A cleaning robot's top opens over its tank caps. Please design the cover's skin; 600 a year. Coordinates: y aft, z up, from the floor under mid-machine.

The rounded opening in the body runs from y −241 to 253 and is 440 mm at its widest, at y 92. The top must continue the body's crown: z 1120 at y −260, 1146 at −170, 1153 at −70, 1144 at 30, 1123 at 130, and from there straight down to 1095 at 250.

It carries a touchscreen for someone standing behind: flange 246 × 164 mm, body 233 × 151 mm, centred at y 62, z 1149, tilted 10° aft. An emergency stop for a standard 22 mm hole seats at y −90, z 1142; its collar is 30 mm across, and its head, 40 mm across, stands 39 mm above the seat. A finger pocket, bonded underneath, needs an opening of 104 × 36 mm at y −166. Hinge arms are glued below. Expect splashes and slaps on the button.

A large, gently curved skin at 600 a year is a thermoforming job: 3 mm ABS over one tool, then trimmed. It keeps a 3 mm gap to the body all round.

The screen is flat and the crown is not, so a flat platform of 288 × 200 mm rises out of the crown at the screen's angle. Its sides flare outward as they go down, so the sheet can leave the tool, and its rim is rounded 6 mm. The cut-out is 234 × 152 mm, which leaves the screen's flange a 6 mm ledge for glue.

The stop button needs a level seat, so it stands in a shallow round well, with a 22.5 mm hole and a flared rim. The well is shallow enough for the button's head to stay proud, within reach of a flat hand. Without an outlet, splashes would stand about 10 mm deep round the button's collar, so the well's floor has a 4 mm drain hole, 18 mm ahead of the button's middle, where it clears the collar by 1 mm. The water drips on the tank cap below.

A finger pocket that hooks forward would lock the sheet on its tool. Here there is only its opening.

CAD program (FreeCAD, mm):

```python
"""Lid."""

import math

import FreeCAD as App
import Part
from FreeCAD import Vector

WALL = 3
CROWN = [(-330, 1086), (-260, 1120), (-170, 1146), (-70, 1153), (30, 1144), (130, 1123)]  # y, z of the top
LID = (217, -238, 250, 92, 4.2, 2.4)  # half width, front, rear, widest place, fullness
LID_BLEND = 6
SCREEN_Y, SCREEN_Z, SCREEN_TILT = 62, 1149, 10
BEZEL = (288, 200, 46)
SCREEN = (246, 164)
STOP_Y, STOP_Z, STOP_WELL, STOP_HOLE = -90, 1142, 27, 22.5
STOP_DRAIN_AHEAD, STOP_DRAIN = 18, 4  # from the button's middle, clear of its collar; diameter
FINGER_Y, FINGER = -166, (104, 36)


def sin(a):
    return math.sin(math.radians(a))


def cos(a):
    return math.cos(math.radians(a))


def steps(a, b, count):
    return [a + (b - a) * k / count for k in range(count + 1)]


def fair(rows):
    """The curve that a batten takes through (a, b) rows; straight beyond its ends."""
    a, b = zip(*rows)
    h = [q - p for p, q in zip(a, a[1:])]
    rate = [(q - p) / k for p, q, k in zip(b, b[1:], h)]
    bend = [0] * len(a)
    for _ in range(40):
        for i in range(1, len(a) - 1):
            bend[i] = (6 * (rate[i] - rate[i - 1]) - h[i - 1] * bend[i - 1] - h[i] * bend[i + 1]) / (2 * (h[i - 1] + h[i]))

    def curve(at):
        i = min(max(sum(p <= at for p in a) - 1, 0), len(h) - 1)
        t = min(max(at - a[i], 0), h[i])
        start, third = rate[i] - h[i] * (2 * bend[i] + bend[i + 1]) / 6, (bend[i + 1] - bend[i]) / h[i]
        return b[i] + t * (start + t * (bend[i] / 2 + t * third / 6)) + (at - a[i] - t) * (start + t * (bend[i] + t * third / 2))
    return curve


crown = fair(CROWN)


def plan(row, turn, inset=0, bow=(0, 0, 0, 0), draft=0):
    """A point of a full, rounded outline. turn: 0 on the left, 90 at the tail."""
    half, nose, tail, widest, full_front, full_rear = row
    c, s = cos(turn), sin(turn)
    n, reach, crowned, taper = (full_front, nose + inset - widest, bow[0], bow[2]) if s < 0 else (full_rear, tail - inset - widest, bow[1], bow[3])
    r = (abs(c) ** n + abs(s) ** n) ** (-1 / n)
    u, v = c * r, abs(s) * r
    return u * ((half - inset) * (1 - taper * v * v) - draft * abs(reach) * v), widest + reach * v * (1 - crowned * u * u)


def rounded_rectangle(plane, width, height, radius, z=0):
    """The outline of a rounded rectangle, z above the middle of a plane."""
    x, y = width / 2, height / 2
    points = [plane.multVec(Vector(*p, z)) for p in ((-x, -y), (x, -y), (x, y), (-x, y))]
    return rounded_view(points, [radius] * 4)


def cut_out(plane, size, radius, deep=16):
    """An opening through a shell: a window with that corner radius, or a slot if it is half the height."""
    opening = Part.Face(rounded_rectangle(plane, *size, radius, -deep))
    return opening.extrude(plane.Rotation.multVec(Vector(0, 0, 2 * deep))).removeSplitter()


def lid_outline(grow):
    points = [Vector(*plan(LID, t, -grow, (0.04, 0, 0.05, 0)), 1085) for t in steps(90, 450, 60)[:-1]]
    outline = Part.BSplineCurve()
    outline.interpolate(Points=points, PeriodicFlag=True)
    return Part.Face(Part.Wire([outline.toShape()])).extrude(Vector(0, 0, 100))


SCREEN_PLANE = App.Placement(Vector(0, SCREEN_Y, SCREEN_Z), App.Rotation(Vector(1, 0, 0), -SCREEN_TILT))
FINGER_PLANE = App.Placement(
    Vector(0, FINGER_Y, crown(FINGER_Y)),
    App.Rotation(Vector(0, 0, 1), Vector(0, crown(FINGER_Y - 1) - crown(FINGER_Y), 1)),
)


def under_crown(out, half=260):
    """All that lies under the lid's plain top, raised by out."""
    top = [Vector(-half, y, crown(y)) + Vector(0, crown(y - 0.5) - crown(y + 0.5), 1).normalize() * out for y in steps(-280, 300, 29)]
    curve = Part.BSplineCurve()
    curve.interpolate(top)
    below = Part.makePolygon([top[-1], Vector(-half, top[-1].y + 6, 1060), Vector(-half, top[0].y - 6, 1060), top[0]])
    return Part.Face(Part.Wire([curve.toShape()] + below.Edges)).extrude(Vector(2 * half, 0, 0))


def lid_body(out):
    """The lid's top with all that lies under it, lowered by the wall for the tool."""
    sections = []
    for deep, flare in ((out, 0.38 * out), (-4 + 0.95 * out, 4.5 + 0.38 * out), (-20 + 0.95 * out, 30 + 0.38 * out)):
        sections.append(rounded_rectangle(SCREEN_PLANE, BEZEL[0] + 2 * flare, BEZEL[1] + 2 * flare, BEZEL[2] + flare, deep))
    bezel = Part.makeLoft(sections, True, True)
    up = SCREEN_PLANE.Rotation.multVec(Vector(0, 0, 1))
    top = max(bezel.Faces, key=lambda face: face.CenterOfMass.dot(up))
    bezel = bezel.makeFillet(LID_BLEND + out, top.Edges)
    body = under_crown(out).fuse(bezel).removeSplitter()

    # well of the stop button, flared at its rim
    well = [(0, 0), (STOP_WELL - 5, 0), (STOP_WELL - 1, 8.5), (STOP_WELL + 24, 26), (0, 26)]
    well = grown([Vector(r, z, 0) for r, z in well], -out)
    well = [Vector(0, STOP_Y - max(p.x, 0), STOP_Z + p.y) for p in well]
    profile = Part.Face(rounded_view(well, (0, 0, LID_BLEND + out, 0, 0)))
    return body.cut(profile.revolve(Vector(0, STOP_Y, 0), Vector(0, 0, 1), 360))


def grown(points, by):
    """An anticlockwise polygon in XY with its sides moved outwards."""
    moved = []
    for before, point, after in zip(points[-1:] + points[:-1], points, points[1:] + points[:1]):
        m = (point - before).normalize().cross(Vector(0, 0, 1))
        n = (after - point).normalize().cross(Vector(0, 0, 1))
        moved.append(point + (m + n) * (by / (1 + m.dot(n))))
    return moved


def rounded_view(points, radii):
    """A polygon whose corners have these radii (0 leaves one sharp)."""
    corners = []
    for before, point, after, radius in zip(points[-1:] + points[:-1], points, points[1:] + points[:1], radii):
        if radius:
            u, v = (before - point).normalize(), (after - point).normalize()
            half = u.getAngle(v) / 2
            reach = radius / math.tan(half)
            middle = point + (u + v).normalize() * (radius / math.sin(half) - radius)
            corners.append((point + u * reach, middle, point + v * reach))
        else:
            corners.append((point,))
    edges = []
    for corner, following in zip(corners, corners[1:] + corners[:1]):
        if len(corner) == 3:
            edges.append(Part.Arc(*corner).toShape())
        if (following[0] - corner[-1]).Length > 1e-6:
            edges.append(Part.LineSegment(corner[-1], following[0]).toShape())
    return Part.Wire(edges)


lid = lid_body(0).cut(lid_body(-WALL))
lid = lid.common(lid_outline(0))
lid = lid.cut(cut_out(SCREEN_PLANE, (SCREEN[0] - 12, SCREEN[1] - 12), 6, 8))
lid = lid.cut(cut_out(FINGER_PLANE, FINGER, FINGER[1] / 2, 8))
# panel hole of a 22 mm button, IEC 60947-5-1
lid = lid.cut(Part.makeCylinder(STOP_HOLE / 2, 10, Vector(0, STOP_Y, STOP_Z - 5)))
# drain of the well
lid = lid.cut(Part.makeCylinder(STOP_DRAIN / 2, 10, Vector(0, STOP_Y - STOP_DRAIN_AHEAD, STOP_Z - 5)))

result = lid
Part.show(result)
```
